Design the crosspiece of a small T-handle that opens the battery cover of a spraying drone.

- It goes through an upright post 10 mm across, in a reamed 6 mm hole, and must stay there for good without a screw or glue.
- Each end takes a bought rubber grip: 5.7 mm bore, 16 mm deep.
- Two gloved fingers must fit under it, one on each side of the post.
- Load: the cover weighs about 0.5 kg and is tipped up by this handle.
- Outdoors, with spray and rinsing.
- 240 a year.

It has to pass through the hole and then stick in it, so the bar has two diameters. The ends are 5.9 mm and slide through the 6 mm hole. The middle 10 mm, as long as the post is thick, is knurled to 6.03 mm and presses in. A short taper on each side of it starts the press fit.

The same 5.9 mm ends stretch the 5.7 mm grips by 0.2 mm, which holds them on. At 50 mm long, each side stands 20 mm out of the post: 16 mm under the grip and 4 mm bare.

Even with the whole 5 N at one tip, the bar bends at 5 x 20 / 20 mm³ = 5 MPa, so the fits set its size and not strength. It is turned from 6061 bar, one end and the knurled seat in the first chucking, the other end in the second.

CAD program (CadQuery, mm):

```python
"""Handle bar. Knurled where it is pressed into the post."""

import cadquery as cq

LEAD_IN = 0.4
POST_D = 10
BAR_D = 6
BAR_L = 50
BAR_PRESS = 0.03
BAR_END_D = 5.9

BAR_HALF = [
    (BAR_END_D / 2 - LEAD_IN, BAR_L / 2),
    (BAR_END_D / 2, BAR_L / 2 - LEAD_IN),
    (BAR_END_D / 2, POST_D / 2 + 0.5),
    ((BAR_D + BAR_PRESS) / 2, POST_D / 2),
]

bar = (
    cq.Workplane("XZ")
    .polyline([(0, BAR_L / 2), *BAR_HALF, *[(r, -z) for r, z in reversed(BAR_HALF)], (0, -BAR_L / 2)])
    .close()
    .revolve(360, (0, 0), (0, 1))
)

result = bar
```
